- Needed: 1,200,000 a year, 24 in each motor.
- Job: insulates one end of a stator tooth from its coil, guides the wire and, at the motor's rear end, carries a circuit board over the coils.
- Datum: the stack's end face, z outward; radii from the motor axis, in mm.
- Tooth: 4.5 wide, from radius 16.9 to 24.2, with a shoe up to 6.2 wide from there in to radius 16. In the last 2 mm of the stack it has no shoe, is only 2.8 wide, starts at radius 17.1, and the slot runs out to radius 25.
- A stud on the stack, 1.2 across and 0.25 high, stands at radius 25.6.
- Coil: 60 turns of 0.5 wire, from radius 17.1 to 24, up to z 4.1.
- Slot liner: paper 0.2 thick, folded round each side of the coil. It laps the cuffs and stands 2.5 out of the slot, but beside the saddle it ends at z 0.5.
- Board: 1.2 thick, underside at z 4.5, with a 1.4 hole at radius 25.6.
- Limits: the rotor turns at radius 15.5; the frame's bore is at radius 27 where it is narrowest; the next tooth is 30° away.
- Conditions: 230 V, winding at about 125 °C.

The wire must turn round a steel edge without touching it, and the plastic must not steal slot room. The narrowed tooth end allows both. Cuffs 0.8 mm thick reach 1.9 mm into the slots, and their outer faces lie flush with the 4.5 mm tooth, so the slot liner, with the coil inside it, meets one straight wall.

Over the tooth lies a saddle 1 mm thick with 0.5 mm corner radii. Two cheeks, 0.9 mm thick, keep the coil in place. They are 4.5 mm high. The board rests on the outer one, 0.4 mm clear of the wire. A tapered peg of 1.2 mm enters the board's hole. The inner cheek starts at radius 16 and clears the rotor by 0.5 mm.

A shallow pocket underneath clears the stud on the stack. Each cap stops 0.1 mm short of the line between two teeth.

The part is moulded in flame-retardant PBT with 30 % glass, parted at the face that lies on the stack. Everything draws straight from there, with slight draft on saddle plate and cheeks.

The part in CadQuery (millimetres):

```python
"""Tooth insulator. Caps one end of a tooth: a saddle between two cheeks, a cuff that reaches into both slots, and a peg for the connection board."""

import math
import cadquery as cq

DRAFT = 1
TEETH = 12
TOOTH_W = 4.5
SHOE_W = 6.2
NECK_R = 16.9
YOKE_R = 24.2
ROOT_R = 0.25
INTERLOCK_D, INTERLOCK_H = 1.2, 0.25
CUFF_T = 0.8
CUFF_L = 1.9
PEG_R = 25.6
PEG_D = 1.2
PEG_L = 1.6
SADDLE_T = 1
SADDLE_R = 0.5
CHEEK_T = 0.9
CHEEK_H = 4.5
INSULATOR_R = 26.6
TOOTH_PITCH = 360 / TEETH
SLOT_SLOPE = math.tan(math.radians(TOOTH_PITCH / 2))
COVER_DRAFT = 0.6

END_YOKE_R = YOKE_R + CUFF_T
CAP_HALF_W = YOKE_R * SLOT_SLOPE - 0.1

half = TOOTH_W / 2
cuff = (
    cq.Workplane("XY")
    .polyline([(NECK_R, half - CUFF_T), (END_YOKE_R, half - CUFF_T), (END_YOKE_R, CAP_HALF_W), (YOKE_R, CAP_HALF_W),
               (YOKE_R, half), (NECK_R, half)])
    .close()
    .extrude(-CUFF_L)
    .edges(cq.selectors.NearestToPointSelector((END_YOKE_R, half - CUFF_T, -CUFF_L / 2)))
    .fillet(ROOT_R)
)

saddle = (
    cq.Workplane("XY", origin=(NECK_R - CHEEK_T / 2, 0, 0))
    .box(YOKE_R - NECK_R + CHEEK_T, TOOTH_W, SADDLE_T, centered=(False, True, False))
    .edges("|X and >Z")
    .fillet(SADDLE_R)
)

rim_x = math.sqrt(INSULATOR_R**2 - CAP_HALF_W**2)
rim = (
    cq.Workplane("XY")
    .moveTo(YOKE_R, -CAP_HALF_W)
    .lineTo(rim_x, -CAP_HALF_W)
    .threePointArc((INSULATOR_R, 0), (rim_x, CAP_HALF_W))
    .lineTo(YOKE_R, CAP_HALF_W)
    .close()
    .extrude(SADDLE_T, taper=DRAFT)
)

inner_cheek = cq.Workplane("XY").center(NECK_R - CHEEK_T / 2, 0).rect(CHEEK_T, SHOE_W + 1)
inner_cheek_top = inner_cheek.extrude(CHEEK_H, taper=COVER_DRAFT)
inner_cheek_foot = (
    cq.Workplane("XY").center(NECK_R - CHEEK_T / 2, 0).rect(CHEEK_T, SHOE_W + 1).extrude(-CUFF_L)
)

# outer cheek and peg block in one outline
cheek_half_w = CAP_HALF_W - 0.1
cheek_x = YOKE_R + CHEEK_T
block_x = PEG_R + 1.8 / 2
outer_cheek = (
    cq.Workplane("XY")
    .polyline([(YOKE_R, -cheek_half_w), (cheek_x, -cheek_half_w), (cheek_x, -1), (block_x, -1),
               (block_x, 1), (cheek_x, 1), (cheek_x, cheek_half_w), (YOKE_R, cheek_half_w)])
    .close()
    .extrude(CHEEK_H, taper=COVER_DRAFT)
)

peg = cq.Workplane(
    obj=cq.Solid.makeCone(PEG_D / 2, PEG_D / 2 - 0.1, PEG_L, pnt=cq.Vector(PEG_R, 0, CHEEK_H))
)

# clears the last sheet's interlock
interlock = cq.Workplane("XY", origin=(PEG_R + 1, 0, 0)).box(
    INTERLOCK_D + 2.4, INTERLOCK_D + 0.4, INTERLOCK_H + 0.1, centered=(True, True, False)
)

result = (
    saddle.union(rim)
    .union(inner_cheek_top)
    .union(outer_cheek)
    .union(inner_cheek_foot)
    .union(cuff)
    .union(cuff.mirror("XZ"))
    .union(peg)
    .cut(interlock)
)
```
